A pair of small mitre gears runs in grease inside a welding robot's aluminium wrist. One of them goes in through a round bore, 22.5 mm H7, which this part closes against spatter and dust once they are set. Taking the wrist's flat top face as the datum, the gears' teeth come up to 6.3 mm below it. That face is only 25.4 mm wide across the bore, and nothing should stick out past its edges. There is no load beyond the grease's own pressure, though the wrist swings fast and the part must not work loose. We make 300 wrists a year, and each has one such opening.

The face has no room for screws round a 22.5 mm bore, so the cap is a plug that is pressed in. I turn it from 6061-T6 bar. Aluminium in aluminium grows at the same rate, so the fit stays tight when the wrist warms up.

The plug is 22.54 mm across, up to 0.04 mm tight in the bore. It goes 4.5 mm deep, and the last millimetre tapers to 21.8 mm so that it starts straight. That leaves 1.8 mm above the gears' teeth.

A head 25 mm across and 2 mm high stops it on the face, so it can't be driven into the gears. It stays just inside the 25.4 mm width, and its upper edge is chamfered.

CAD program (build123d, mm):

```python
"""Gearbox cap. The wrist's flat top face lies at z = 17, the plug points down from it, and the bore's axis is z."""

import math
from build123d import *

SIDES = {"+X": (1, 0, 0), "-X": (-1, 0, 0), "+Y": (0, 1, 0), "-Y": (0, -1, 0), "+Z": (0, 0, 1), "-Z": (0, 0, -1)}


def point(side, level, p):
    return {"X": Vector(level, *p), "Y": Vector(p[0], level, p[1]), "Z": Vector(*p, level)}[side[-1]]


def layer(axis, level):
    return {"X": Plane.YZ.offset(level), "Y": Plane.XZ.offset(-level), "Z": Plane.XY.offset(level)}[axis[-1]]


def standing(side, level, p=(0, 0)):
    """The place at p on a side, with z pointing out of it."""
    return Plane(point(side, level, p), x_dir=layer(side, 0).x_dir, z_dir=SIDES[side]).location


def outline(points, radius=0, inset=0):
    """A face within corner points (u, v) or (u, v, radius), its corners rounded as far as there is room and its edges moved in by inset."""
    corners, count = [Vector(*p[:2]) for p in points], len(points)
    way = math.copysign(1, sum(a.cross(b).Z for a, b in zip(corners, corners[1:] + corners[:1])))
    along = [(corners[(k + 1) % count] - corners[k]).normalized() for k in range(count)]
    turns = [math.atan2(along[k - 1].cross(along[k]).Z, along[k - 1].dot(along[k])) for k in range(count)]
    corners = [c + Vector(-along[k - 1].Y - along[k].Y, along[k - 1].X + along[k].X).normalized() * (way * inset / math.cos(turns[k] / 2)) for k, c in enumerate(corners)]
    radii = [p[2] if len(p) > 2 else radius for p in points]
    runs = [r and max(r - inset * math.copysign(1, t * way), 1) * math.tan(abs(t) / 2) for r, t in zip(radii, turns)]
    for k in range(count):
        room = 0.96 * (corners[k] - corners[k - 1]).length / max(runs[k - 1] + runs[k], 1e-9)
        runs[k - 1], runs[k] = runs[k - 1] * min(room, 1), runs[k] * min(room, 1)
    edges = []
    for k, corner in enumerate(corners):
        end = corner + along[k] * runs[k]
        if runs[k]:
            edges.append(Edge.make_tangent_arc(corner - along[k - 1] * runs[k], along[k - 1], end))
        edges.append(Edge.make_line(end, corners[(k + 1) % count] - along[k] * runs[(k + 1) % count]))
    return Face(Wire(edges))


CHEEK_TOP = 17
MITRE_ROOM = 22.5
GEARBOX_CAP = [(r, CHEEK_TOP + z) for r, z in ((0, -4.5), (10.9, -4.5), (MITRE_ROOM / 2 + 0.02, -3.5), (MITRE_ROOM / 2 + 0.02, 0), (12.5, 0), (12.5, 1), (11.7, 2), (0, 2))]
profile = GEARBOX_CAP
axis = "Z"
centre = (0, 0)

with BuildPart() as part:
    with BuildSketch(Plane(standing("+" + axis, 0, centre) * Plane.XZ.location)):
        add(outline(profile))
    revolve(axis=Axis(point(axis, 0, centre), SIDES["+" + axis]))

result = part.part
```
